This cross head joins a piston rod, 5 mm with an M3 end, to two levers 2 mm thick, through 2 × 5 mm dowel pins 8.5 mm to each side of the rod's axis; the levers' forks reach in to 6.4 mm from the axis. It slides 4.2 mm in a ground slot 6.2 mm high, which must also stop it turning while the rod is screwed in. Measured from the line of the pins, at the rear end of travel a bush on the axis stands 1.5 mm behind it and screw heads near the pins 2.3 mm behind, and at the front end the jaws pass 3.2 mm ahead; one pin may take the whole 79 N, with 53 N sideways at the rear end, and 1,000 are made a year.

One pin may carry all the thrust, which bends the middle with 79 × 8.5 = 670 N·mm. There the M3 hole leaves 3 mm of the 6 mm height, at 4.2 mm thickness, so the stress is about 76 MPa, or 85 with the sideways load. Milled 42CrMo4 takes that with plenty in hand.

A straight bar 4.2 mm thick would reach 2.1 mm behind the pins and hit the bush. The middle is therefore set 0.8 mm forward. It clears the bush by 0.2 mm, and the jaws ahead by 0.3 mm.

Each end has a clevis 2.4 mm wide, cut in to 6 mm from the axis, so a pin is held on both sides of its lever. At 6 mm high the yoke has 0.1 mm above and below in the slot, and its 21 mm length lets it turn only about half a degree. The pins sit 0.5 mm under both faces, clear of the walls.

The part in CadQuery (millimetres):

```python
"""Yoke. A cross head with a clevis for a lever at each end. The walls of the slot it slides in keep it from turning."""

import cadquery as cq

M3 = (3, 0.5)
M3_MOUTH = 3.3
EDGE_BREAK = 0.2
PRESS = 0.01  # a pressed pin's hole is reamed this much under it
SHAFT_Y = 14.5
PIN_D, PIN_MOUTH = 2, 2.5
PIN_SEAT_D = PIN_D - PRESS
ARM = 6
YOKE_T, YOKE_H = 4.2, 6
YOKE_CRANK, YOKE_KNEE_Y, YOKE_KNEE_R = 0.8, 4.4, 5
YOKE_PIN_Y = SHAFT_Y - ARM
CLEVIS_W, CLEVIS_ROOT = 2.4, 6
SIDES = (-1, 1)


def yoke_plan():
    """Corners of the yoke's outline as (x, y, radius); its pins stand on x = 0."""
    half, end = YOKE_T / 2, YOKE_PIN_Y + YOKE_T / 2
    far = [(-half - YOKE_CRANK, YOKE_KNEE_Y, YOKE_KNEE_R), (-half, YOKE_PIN_Y - 1, YOKE_KNEE_R), (-half, end, half - EDGE_BREAK),
           (half, end, half - EDGE_BREAK), (half, YOKE_PIN_Y - 1, YOKE_KNEE_R), (half - YOKE_CRANK, YOKE_KNEE_Y, YOKE_KNEE_R)]
    return far + [(x, -y, radius) for x, y, radius in far[::-1]]


yoke = cq.Workplane("XY").polyline([(x, y) for x, y, _ in yoke_plan()]).close().extrude(YOKE_H / 2, both=True)
for x, y, radius in yoke_plan():
    yoke = yoke.edges(cq.selectors.NearestToPointSelector((x, y, 0))).fillet(radius)

clevises = (
    cq.Workplane("YZ")
    .pushPoints([(side * (CLEVIS_ROOT + YOKE_T), 0) for side in SIDES])
    .rect(2 * YOKE_T, CLEVIS_W)
    .extrude(YOKE_T, both=True)
)

result = (
    yoke.cut(clevises)
    .copyWorkplane(cq.Workplane("YZ", origin=(YOKE_T / 2 - YOKE_CRANK, 0, 0)))
    .cskHole(M3[0], M3_MOUTH, 90)
    .copyWorkplane(cq.Workplane("YX", origin=(0, 0, -YOKE_H / 2)))
    .pushPoints([(side * YOKE_PIN_Y, 0) for side in SIDES])
    .cskHole(PIN_SEAT_D, PIN_MOUTH, 90)
)
```
